- The fixed core of a small outer-rotor motor: it holds the wound stator and both shaft bearings, and stands on the aircraft's arm.
- Datum: underside, on the axis.
- Arm seat: four 3.2 mm holes on a 19 mm circle; M3 screws reach 3.5 mm into this part.
- Stator: 13 mm bore, 6.5 mm high, glued on with its lower face 7.3 mm up. Its wire ring hangs down to 4.9 mm, and the leads leave sideways between two screws.
- Bearings: two 5 × 11 × 5 mm. The shaft's shoulder rests on the upper one at 15.5 mm; the lower one starts at 3 mm.
- The rotor's bell turns above 5 mm height, and its web is at 17.5 mm. Under the lower bearing a soft ring, a 7 mm washer and a screw in the shaft's end turn too, and carry the thrust into that bearing. The screw's head reaches down to the underside, over a 7.5 mm hole in the arm seat.
- Thrust 20 N upward, torque 0.34 N m. The air gap is 0.2 mm, so the axis must run true.
- 1,600 a year.

A 0.2 mm air gap makes concentric seats the first concern, so this is a turned part in 7075-T6. The tube's outside and the upper bearing seat are turned from the bar. The part is then held by that tube in a collet while the lower seat is bored.

The tube is 12.96 mm across, which leaves 0.04 mm for glue in the stator's bore, and a 15 mm shoulder sets its height. Both bearing seats are 10.99 mm, a light press. Between them a ledge of 9.6 mm bore and 2.5 mm length keeps the bearings apart. Thrust pulls the lower bearing up against it.

The feet are milled afterwards: four arms 6 mm wide and 25 mm across, tapped M3 through their 3.6 mm height. That holds the 3.5 mm of screw and stays 1.3 mm under the wire ring. The gaps between the feet let the leads out. Black anodising follows, with both bearing seats plugged: a 10 µm coat would narrow them by 7 to 10 µm and nearly double the press.

The part in OpenSCAD (millimetres):

```openscad
// Motor base. Four tapped feet, and the tube that holds the stator outside and both bearings inside.

$fn = 96;

EPS = 0.01;
LEAD_IN = 0.3;
MOTOR_PCD = 19;  // the standard 4 x M3 motor face
FOOT_D = 6;
FOOT_H = 3.6;
BASE_HUB_D = 17;

// the motor's inside
TUBE_D = 13;
STATOR_SEAT_D = 15;
TUBE_H = 15.5;
TUBE_BORE = 9.6;

BEARING_D = 11;
BEARING_W = 5;
BEARING_PRESS = 0.01;
BEARING_Z = [3, TUBE_H - BEARING_W];
STATOR_Z = 7.3;
GLUE_GAP = 0.04;

TUBE_R = (TUBE_D - GLUE_GAP) / 2;
SEAT_R = (BEARING_D - BEARING_PRESS) / 2;

// (radius, height) points
BASE_TUBE = [
    [TUBE_R - LEAD_IN, TUBE_H],
    [TUBE_R, TUBE_H - LEAD_IN],
    [TUBE_R, STATOR_Z],
    [STATOR_SEAT_D / 2, STATOR_Z],
    [STATOR_SEAT_D / 2, 0]
];
UPPER_SEAT = [
    [TUBE_BORE / 2, BEARING_Z[1]],
    [SEAT_R, BEARING_Z[1]],
    [SEAT_R, TUBE_H - LEAD_IN],
    [SEAT_R + LEAD_IN, TUBE_H],
    [SEAT_R + LEAD_IN, TUBE_H + EPS]
];
LOWER_SEAT = [
    [SEAT_R + LEAD_IN, -EPS],
    [SEAT_R + LEAD_IN, 0],
    [SEAT_R, LEAD_IN],
    [SEAT_R, BEARING_Z[0] + BEARING_W],
    [TUBE_BORE / 2, BEARING_Z[0] + BEARING_W]
];

// Revolves (radius, height) points about z.
module turned(profile) {
    rotate_extrude() polygon(profile);
}

module feet() {
    // round the inner corners between the hub and the feet
    offset(r = -1.6) offset(delta = 1.6) {
        circle(d = BASE_HUB_D);
        for (angle = [45, 135])
            rotate(angle) hull()
                for (side = [-1, 1])
                    translate([side * MOTOR_PCD / 2, 0]) circle(d = FOOT_D);
    }
}

difference() {
    union() {
        linear_extrude(FOOT_H) feet();
        turned(concat([[0, TUBE_H]], BASE_TUBE, [[0, 0]]));
    }

    // bearing seats and the bore between them
    turned(concat([[0, -EPS]], LOWER_SEAT, UPPER_SEAT, [[0, TUBE_H + EPS]]));

    // motor screws
    for (angle = [45, 135, 225, 315])
        rotate(angle) translate([MOTOR_PCD / 2, 0, -EPS])
            cylinder(d = 3, h = FOOT_H + 2 * EPS);
}
```
